The front of a hand-held controller needs a wipeable skin that also keeps the display's window in place. Datum: bottom edge of the housing's face, on its centre line; sizes are x by height.

The face has a recess 87.6 mm wide and 0.5 mm deep over its full 100 mm height. Rubber end caps cover the lowest and highest 7 mm. The window, 57 x 32.5 mm, is centred at height 77.5 and lies level with the recess's floor. The opening behind it is 53 x 28.5 mm.

A joystick drops into a 25 mm hole at (-16, 31), and its bezel is 30 mm across. Keys 6.5 mm across stand in 6.9 mm holes at (28, 37), (20, 37) and (28, 23).

It is touched constantly, at -10 to 45 °C. 1,000 a year.

The recess is 0.5 mm deep, so a film that measures 0.5 mm with its adhesive lies flush and has no edge to pick at: 0.375 mm of film on 0.125 mm of adhesive. Polycarbonate film with a hard coat stands wiping and wear (plain film scratches), and adhesive on its back holds both housing and window. One stroke of a steel-rule die cuts the outline and every opening.

The film is 87 mm wide, leaving 0.3 mm each side, and 94 mm high. Its ends reach 4 mm under the rubber caps, which stop them from lifting.

The display opening is 51 x 26.5 mm. It overlaps the window by 3 mm all round, so it holds the pane in and hides the edge of the opening behind.

The joystick's hole is 26.4 mm, a little over the housing's, and the bezel covers the gap. The two upper keys are 8 mm apart, which would leave a strip of only 0.1 mm between their holes, so they share one slot. The third key has its own hole. The slot and this hole are 7.9 mm wide, which leaves 0.7 mm round a key. At the 6.9 mm of the housing's holes only 0.2 mm would be left, and the film can lie 0.3 mm off sideways and nothing sets its height, so its edge could rub on a key and hold it down. Whoever lays the film sets its height by eye, so that a rim of housing, 0.5 mm wide when centred, shows all round each key's hole; the film then clears the keys. The housing's holes stay at 6.9 mm, as they keep the keys' 7.7 mm brims behind the face.

CAD program (CadQuery, mm):

```python
"""Overlay. Adhesive-backed film, seen from the front: x runs to the right, y is the height on the face, and the adhesive is at z = 0."""

import cadquery as cq

SHELL_H = 100
OVERLAY_W, OVERLAY_H, OVERLAY_T = 87, 94, 0.5
VIEW, VIEW_Z = (51, 26.5), 77.5
STICK_AT = (-16, 31)
STICK_HOLE = 25
KEYS = ((28, 37), (20, 37), (28, 23))
KEY_HOLE = 7.9  # wider than the housing's 6.9, so that a film laid a little off clears the keys

film = (
    cq.Workplane("XY", origin=(0, SHELL_H / 2, 0))
    .rect(OVERLAY_W, OVERLAY_H)
    .extrude(OVERLAY_T)
    .edges("|Z")
    .fillet(1)
)
view = (
    cq.Workplane("XY", origin=(0, VIEW_Z, 0))
    .rect(*VIEW)
    .extrude(OVERLAY_T)
    .edges("|Z")
    .fillet(1)
)
openings = (
    cq.Workplane("XY")
    .pushPoints([STICK_AT])
    .circle(STICK_HOLE / 2 + 0.7)
    .pushPoints([((KEYS[0][0] + KEYS[1][0]) / 2, (KEYS[0][1] + KEYS[1][1]) / 2)])
    .slot2D(KEYS[0][0] - KEYS[1][0] + KEY_HOLE, KEY_HOLE)
    .pushPoints([KEYS[2]])
    .circle(KEY_HOLE / 2)
    .extrude(OVERLAY_T)
)

result = film.cut(view).cut(openings)
```
